Two wheels turn side by side on one caster axle, and this is the body of each. Distances are from the wheel's middle plane; "out" is toward the fork's leg.
- Axle: fixed steel sleeve, 10 mm outside, greased.
- Neighbours on the sleeve: a spacer 12.5 mm in and the boss of a thread guard 8.2 mm out. The wheel must turn freely between them.
- The guard's disc, 25.8 mm in radius, lies 8.9 to 10.4 mm out at its edge and must sit inside the rim.
- A tread of thermoplastic elastomer (TPE), 75 mm across and 22 mm wide, is moulded round it and may not creep. It needs about 5 mm of thickness.
- Load: 295 N, rolling at a walk, 0 to 40 °C.
- 400,000 a year.

The hub uses nearly all the room on the sleeve, 20.3 mm. That brings the average bearing pressure to 295 / (10 × 20.3) = 1.45 MPa, low enough for greased polypropylene with no bush. The bore is moulded small and drilled to a straight 10.2 mm, because a drafted bore would bear only on its narrow part.

A dished web runs from the middle of the hub to the outer side of the rim. Its recess, 26.7 mm in radius, takes the guard's disc with 0.9 mm all round. Eight ribs, 1.6 mm thick, brace web and rim on the inner side. Hub, web and rim walls are all near 2.8 mm, so they cool evenly.

The rim is 65 mm across at its edges and slightly fuller in the middle. Twelve lugs, 8 mm wide, stand just over 1 mm proud of it and key the tread.

CAD program (FreeCAD, mm):

```python
"""Wheel centre."""

import math

import FreeCAD as App
import Part
from FreeCAD import Vector

DRAFT = 1
WHEEL_W = 22
SIDE, RIM_R, RECESS_R, LEAN = WHEEL_W / 2, 32.5, 26.7, 0.3
WALL, RECESS_Z, HUB_R, HUB_ENDS = 2.8, 8, 8, (-12.3, 8)
BORE = 10.2  # sized after moulding and greased; it bears on the sleeve over the whole hub
RIBS, RIB_T, RIB_Z, LUGS, LUG = 8, 1.6, -9, 12, (3, 8, 5)
CENTRE_SECTION = [(0, HUB_ENDS[1]), (HUB_R - LEAN, HUB_ENDS[1]), (HUB_R, WALL / 2, 1), (RECESS_R - 2, RECESS_Z, 1), (RECESS_R - 0.1, RECESS_Z, 0.5),
                  (RECESS_R, SIDE, 1.2), (RIM_R, SIDE), (RIM_R + LEAN, 0), (RIM_R, -SIDE), (RIM_R - WALL + LEAN, -SIDE, 0.5),
                  (RIM_R - WALL, 7.7, 0.5), (28.5, 7.7, 0.5), (27.2, 5.6, 1), (25.2, 5.4, 1),
                  (HUB_R, -WALL / 2, 1), (HUB_R - LEAN, HUB_ENDS[0]), (0, HUB_ENDS[0])]  # hub and dished web


def rounded(corners):
    """The face inside a closed list of corners."""
    points = [Vector(c[0], 0, c[1]) for c in corners]
    bends = []
    for i, (x, z, *radius) in enumerate(corners):
        point = points[i]
        if not radius:
            bends.append([point])
            continue
        r = radius[0]
        back = (points[i - 1] - point).normalize()
        ahead = (points[(i + 1) % len(points)] - point).normalize()
        half = back.getAngle(ahead) / 2
        length = r / math.tan(half)
        middle = (back + ahead).normalize() * (r / math.sin(half) - r)
        bends.append([point + back * length, point + middle, point + ahead * length])
    edges = []
    for i, bend in enumerate(bends):
        edges.append(Part.LineSegment(bends[i - 1][-1], bend[0]).toShape())
        if len(bend) == 3:
            edges.append(Part.Arc(*bend).toShape())
    return Part.Face(Part.Wire(edges))


def turned(section):
    """A section (r, z), revolved about z."""
    return section.revolve(Vector(0, 0, 0), Vector(0, 0, 1), 360)


def drafted(length, width, height, draft):
    """A block standing on z = 0, centred on z, its sides leaning in by draft degrees."""
    x, y = length / 2, width / 2
    lean = height * math.tan(math.radians(draft))
    block = Part.makeWedge(-x, 0, -y, -y + lean, -x + lean, x, height, y, y - lean, x - lean)
    return block.rotated(Vector(0, 0, 0), Vector(1, 0, 0), 90)


def polar(shape, count):
    """Copies of a shape, evenly spaced about z."""
    return [shape.rotated(Vector(0, 0, 0), Vector(0, 0, 1), 360 * i / count) for i in range(count)]


# ribs on the inner side, up to the web
rib = drafted(RIM_R - HUB_R, RIB_T, RECESS_Z - RIB_Z, -DRAFT / 2)
rib = rib.translated(Vector((HUB_R + RIM_R - WALL) / 2, 0, RIB_Z))
rib = rib.cut(turned(rounded([(HUB_R - WALL, 0), (RIM_R, RECESS_Z + 1.5), (HUB_R - WALL, SIDE)])))
ribs = polar(rib, RIBS)

# lugs that key the tread
lug = drafted(LUG[0], LUG[1], LUG[2] / 2, 2 * DRAFT)
lug = lug.fuse(lug.rotated(Vector(0, 0, 0), Vector(1, 0, 0), 180))
lugs = polar(lug.translated(Vector(RIM_R, 0, 0)), LUGS)

bore = Part.makeCylinder(BORE / 2, HUB_ENDS[1] - HUB_ENDS[0], Vector(0, 0, HUB_ENDS[0]))
centre = turned(rounded(CENTRE_SECTION)).multiFuse(ribs + lugs).cut(bore).removeSplitter()

result = centre
Part.show(result)
```
